Lower half of a small sensor case on the back of a patient's hand, hidden under cloth. Datum: centre of its underside, x toward the wrist.

- Below: a 34 × 22 mm fixing pad, 2 mm thick, then cloth and the hand.
- Lid: meets the tray at z = 4 on a 38 × 34 mm outline. Its 2.2 mm screws stand at (-10, ±13.6) and (14, ±18.2), with tips at z = -1.
- Board: 33 × 30.8 × 0.8 mm, centred at x = -1. It has 1.5 mm holes at (-15, 9.5) and (-1, -13), and clears the inner screws. Hollow posts of the lid, 1.7 mm in bore, end over these holes at z = 2.7. The board's direction must be repeatable.
- Six cables leave through the wall at x = 19, 5 mm apart, with axes at z = 4. Their 3.5 mm necks have wider flanges inside, and are pulled with 20 N.
- Technicians reopen it. 500 a year.

A hidden case at 500 a year does not earn a mould, so the tray is printed in PA12 powder, which is tough enough for thread-forming screws. Walls and floor are 1 mm.

The board rests on six pads at z = 1.6. Two of them carry 1.2 mm pegs that pass through its holes into the lid's posts. The pegs are placed unevenly, so the board fits only one way round and the sensor's axes stay true.

Each cable's neck lies in a half-round notch, 1.75 mm deep, and its flange bears on the wall behind. The outer two screws stand in ears beside this wall, where a pull on the cables tries to lift the lid.

The four screw bosses are 5 mm thick with 1.85 mm pilot holes. They reach 1.8 mm below the floor, beside the fixing pad. That gives the threads 5 mm of depth and keeps the screw tips 0.8 mm inside the bosses, away from the hand.

The model, in FreeCAD:

```python
"""Hand sensor tray."""

import math

import FreeCAD as App
import Part
from FreeCAD import Vector

SCREW_PILOT = 1.85
BOSS_D = 4.6
SHELL = 1  # wall of capsules and hand case
HUB_L = 38
HUB_W = 34
HUB_SPLIT = 4
HUB_CORNER = 2
POD_DRAFT = 3
PEG_D = 1.2
PEG_L = 2.2
HUB_BOARD_Z = 1.6
HUB_PITCH = 5
HUB_CABLES = ["Thumb", "Index", "Middle", "Ring", "Little", "Trunk"]
HUB_PORTS = {name: (k - 2.5) * HUB_PITCH for k, name in enumerate(HUB_CABLES)}
HUB_NOTCHES = [(-10, s * 13.6) for s in (-1, 1)]
HUB_EARS = [(14, s * 18.2) for s in (-1, 1)]
HUB_SCREWS = HUB_NOTCHES + HUB_EARS
HUB_FOOT = 1.8
BOOT_NECK = 3.5
HUB_PEGS = [(-15, 9.5), (-1, -13)]  # they set the sensor's axes and the lid, and let both go on one way only
HUB_PADS = [(-15, -9.5), (12, 12), (12, -12), (3, 0)]


def pod_plan(inset, z):
    x, y = HUB_L / 2 - HUB_CORNER, HUB_W / 2 - HUB_CORNER
    centres = [(x, y), (-x, y), (-x, -y), (x, -y)]
    arcs = [Part.makeCircle(HUB_CORNER - inset, Vector(cx, cy, z), Vector(0, 0, 1), 90 * k, 90 * k + 90)
            for k, (cx, cy) in enumerate(centres)]
    edges = []
    for k, arc in enumerate(arcs):
        following = arcs[(k + 1) % 4]
        edges += [arc, Part.makeLine(arc.Vertexes[-1].Point, following.Vertexes[0].Point)]
    return Part.Wire(edges)


def pod_body(wall=0.0):
    """The outside of the tray, or with a wall the room in it."""
    draft = (HUB_SPLIT - wall) * math.tan(math.radians(POD_DRAFT))
    body = Part.makeLoft([pod_plan(wall, HUB_SPLIT), pod_plan(wall + draft, wall)], True, True)
    far = [e for e in body.Edges if e.CenterOfMass.z < wall + 0.01]
    return body.makeFillet(1.2 - wall, far)


def pod_ports():
    return [Part.makeCylinder(BOOT_NECK / 2, 3 * SHELL, Vector(HUB_L / 2 - 1.5 * SHELL, y, HUB_SPLIT), Vector(1, 0, 0))
            for y in HUB_PORTS.values()]


tray = pod_body().cut(pod_body(SHELL))

added = []
for x, y in HUB_PEGS + HUB_PADS:  # pads that the board is glued on
    added.append(Part.makeCylinder(PEG_D, HUB_BOARD_Z - SHELL, Vector(x, y, SHELL)))
for x, y in HUB_PEGS:
    added.append(Part.makeCylinder(PEG_D / 2, PEG_L - 0.2, Vector(x, y, HUB_BOARD_Z)))
    added.append(Part.makeCone(PEG_D / 2, PEG_D / 2 - 0.2, 0.2, Vector(x, y, HUB_BOARD_Z + PEG_L - 0.2)))
for x, y in HUB_SCREWS:
    added.append(Part.makeCylinder(BOSS_D / 2 + 0.2, HUB_SPLIT + HUB_FOOT, Vector(x, y, -HUB_FOOT)))
tray = tray.multiFuse(added).removeSplitter()

holes = [Part.makeCylinder(SCREW_PILOT / 2, HUB_SPLIT + HUB_FOOT + 2, Vector(x, y, -HUB_FOOT - 1))
         for x, y in HUB_SCREWS]
tray = tray.cut(holes + pod_ports()).removeSplitter()

result = tray
Part.show(result)
```
